This part closes a robot's chassis, its top at z = 383 mm, and carries what stands above. Positions are x/y from the robot's centre, rearward positive. It rests on two walls (M5: ±122/−140, 0, 140, 275). It takes a control post (M6: ±40/288, ±170/254, ±170/105), pushed with 200 N 902 mm higher; a docking nose (M5: ±40/−205, ±90/−142); a latch bearing (M5: ±13.5/−72, −46) under 340 N; and guide bars (M5: ±102/−69, ±113/70, ±124/210). Below hang a scanner (M5: ±85/−193) and side rails (M4: ±214/−150, 0, 150). A 60 mm square laser rises through it at 0/195, hung from below (M4: ±18/245). The front and rear skins are screwed up against it from above (M4: ±78/±295). On top also stand the latch motor's bracket (M4: 30/−104, −56) and a circuit board (M3: −80 and −20/22, 102). Leads pass through a 24 mm hole at −58/180 and two 16 mm sockets at 0/278 and 58/264. The surrounding skins leave 488 mm of width and, at the centre line, 619 mm of length. Indoors; 200 a year.

Almost everything here is a hole pattern in one plane, so I use a flat 6 mm plate of 6061, laser cut and then drilled, tapped and countersunk. The thickness gives threads without inserts. The post's push makes 200 N × 0.902 m = 180 Nm; over 149 mm and two screws that is about 0.6 kN each, light for M6 in 6 mm of aluminium.

Screws into the walls and the scanner's bracket are countersunk from above, which leaves the top flat for the guide bars and the post. Those for the nose and the latch bearing come from below, so they are fitted before the plate goes on.

The outline follows the skins, 486 mm wide and about 618 mm long, with small corner notches where the side skins step inward. The laser gets a 64 mm window. Powder coating covers the edge that stays visible.

The model, in CadQuery:

```python
"""Top plate. x and y are the robot's; z = 0 is the plate's underside, 6 mm below its top at 383."""

from math import cos, radians, sin, sqrt
import cadquery as cq

SKIN_T, SKIN_GAP = 3, 1.2
HEIGHT = 383
BOW_R, BOW_AXIS = 450, 105  # the front is a barrel about an upright axis behind the wheels
BOW_CROWN, BOW_WIDEST = 720, 170
FACET_ANGLE, FACET_R, FACET_CROWN, FACET_WIDEST = 50, 344, 800, 180
SKIN_HALF = 247
SIDE_X = 249
GROOVE_W = 7
GROOVE_X = 243.5
SKIN_SCREW_R, SKIN_SCREW_ANGLE = 407, 11
STRIKER_SCREW_X = 214
RAIL_SCREW_YS = (-150, 0, 150)
TOP_T = 6
FLANGE_HOLE = 19
WALL_X = 103
WALL_HEAD_YS = (-140, 0, 140, 275)
SCANNER_BACK = -212
SCANNER_HANGERS = [(x, SCANNER_BACK + FLANGE_HOLE) for x in (-85, 85)]  # beside the nose, where a driver reaches them
LASER_W = 60
BOARD_INSET = 5
CART_BOARD, CART_BOARD_AT = (70, 90), (-50, 62)
NOSE_REAR = -130
COUPLING_HALF = 110
NOSE_SCREWS = [(-40, -205), (40, -205), (-90, -142), (90, -142)]
BAR_W = 20
BAR_SCREW_YS = (-70, 70, 210)
GUIDE_TAPER = 4.5  # degrees by which each guide bar opens outward to the rear
COUPLING_LASER_Y = 195
CATCH_Y = -85
CLEVIS_SCREWS = [(s * 13.5, y) for s in (-1, 1) for y in (-72, -46)]
LATCH_MOTOR_X = 42
LATCH_FEET = [(LATCH_MOTOR_X - 12, CATCH_Y + y) for y in (-19, 29)]
MOUNT_SCREWS = [(s * x, y) for s in (-1, 1) for x, y in ((40, 288), (170, 254), (170, 105))]
POST_SOCKETS = [(0, 278), (58, 264)]
PANEL_HOLE = 16.3
COUPLING_PORT = (-58, 180)
PORT_D = 24
CLEAR = {4: 4.5, 5: 5.5}
SUNK = {4: 9, 5: 11.2}


def polar(r, angle):
    return r * cos(radians(angle)), r * sin(radians(angle))


def corners(size, centre=(0, 0), inset=0):
    return [(centre[0] + i * (size[0] / 2 - inset), centre[1] + j * (size[1] / 2 - inset)) for i in (-1, 1) for j in (-1, 1)]


def crowned(reach, crown, widest, z, inset=0):
    """How far a crowned face stands out at the height z."""
    return reach - crown + sqrt((crown - inset) ** 2 - (z - widest) ** 2)


def bow_plate(inset, z, half, thickness):
    """A plate that fills the room inside the skins at the height z, set in from them."""
    r = crowned(BOW_R, BOW_CROWN, BOW_WIDEST, z, SKIN_T) - inset
    facet = crowned(FACET_R, FACET_CROWN, FACET_WIDEST, z, SKIN_T) - inset
    body = cq.Workplane("XY").rect(2 * half, 2 * BOW_R).extrude(thickness)
    for side in (-1, 1):
        bow = cq.Workplane("XY").center(0, side * BOW_AXIS).circle(r).extrude(thickness)
        facets = cq.Workplane("XY").rect(2 * BOW_R, 2 * facet).extrude(thickness)
        body = body.intersect(bow).intersect(facets.rotate((0, 0, 0), (0, 0, 1), side * FACET_ANGLE))
    return body


def side_edge(z):
    """Half the length of a side skin at the height z."""
    facet = crowned(FACET_R, FACET_CROWN, FACET_WIDEST, z, SKIN_T)
    return (facet - SKIN_HALF * sin(radians(FACET_ANGLE))) / cos(radians(FACET_ANGLE)) - SKIN_GAP


SKIN_SCREWS = [(s * polar(SKIN_SCREW_R, SKIN_SCREW_ANGLE)[1], BOW_AXIS - polar(SKIN_SCREW_R, SKIN_SCREW_ANGLE)[0]) for s in (-1, 1)]
WALL_SCREW_X = WALL_X + FLANGE_HOLE
LASER_HANGERS = [(x, COUPLING_LASER_Y + LASER_W / 2 + 20) for x in (-18, 18)]
BAR_PLACE = cq.Location((COUPLING_HALF, NOSE_REAR, 0), (0, 0, 1), -GUIDE_TAPER) * cq.Location((-COUPLING_HALF, -NOSE_REAR, 0))
GUIDE_BAR_HOLES = [(COUPLING_HALF - BAR_W / 2 - 3, y) for y in BAR_SCREW_YS]
BAR_POINTS = [(BAR_PLACE * cq.Location((x, y, 0))).toTuple()[0] for x, y in GUIDE_BAR_HOLES]
BAR_SPOTS = [(s * p[0], p[1]) for s in (-1, 1) for p in BAR_POINTS]

# notches for the side skins' steps
notch_x = GROOVE_X - SKIN_T - 0.8
notch_y = side_edge(HEIGHT) - 2 * GROOVE_W
notches = (
    cq.Workplane("XY")
    .pushPoints(corners((SIDE_X + notch_x, SIDE_X + notch_y)))
    .rect(SIDE_X - notch_x, SIDE_X - notch_y)
    .extrude(TOP_T)
    .edges("|Z")
    .fillet(2)
)
laser_window = cq.Workplane("XY").center(0, COUPLING_LASER_Y).rect(64, 64).extrude(TOP_T).edges("|Z").fillet(3)

plate = bow_plate(0.8, HEIGHT, SKIN_HALF - 4, TOP_T).cut(notches).cut(laser_window)

# holes from the top
plate = (
    plate.copyWorkplane(cq.Workplane("XY", origin=(0, 0, TOP_T)))
    .pushPoints([COUPLING_PORT])  # cable way
    .hole(PORT_D)
    .pushPoints(POST_SOCKETS)
    .hole(PANEL_HOLE)
    .pushPoints([(x, s * y) for s in (-1, 1) for x, y in SKIN_SCREWS])
    .cskHole(CLEAR[4], SUNK[4], 90)
    .pushPoints([(s * WALL_SCREW_X, y) for s in (-1, 1) for y in WALL_HEAD_YS] + SCANNER_HANGERS)
    .cskHole(CLEAR[5], SUNK[5], 90)
    # tapped M3, M4, M5 and M6
    .pushPoints(corners(CART_BOARD, CART_BOARD_AT, BOARD_INSET))
    .hole(3)
    .pushPoints([(s * STRIKER_SCREW_X, y) for s in (-1, 1) for y in RAIL_SCREW_YS] + LASER_HANGERS + LATCH_FEET)
    .hole(4)
    .pushPoints(BAR_SPOTS)
    .hole(5)
    .pushPoints(MOUNT_SCREWS)
    .hole(6)
)

# countersunk from the underside; the YX plane faces down and takes (y, x)
plate = (
    plate.copyWorkplane(cq.Workplane("YX"))
    .pushPoints([(y, x) for x, y in NOSE_SCREWS + CLEVIS_SCREWS])
    .cskHole(CLEAR[5], SUNK[5], 90)
)

result = plate
```
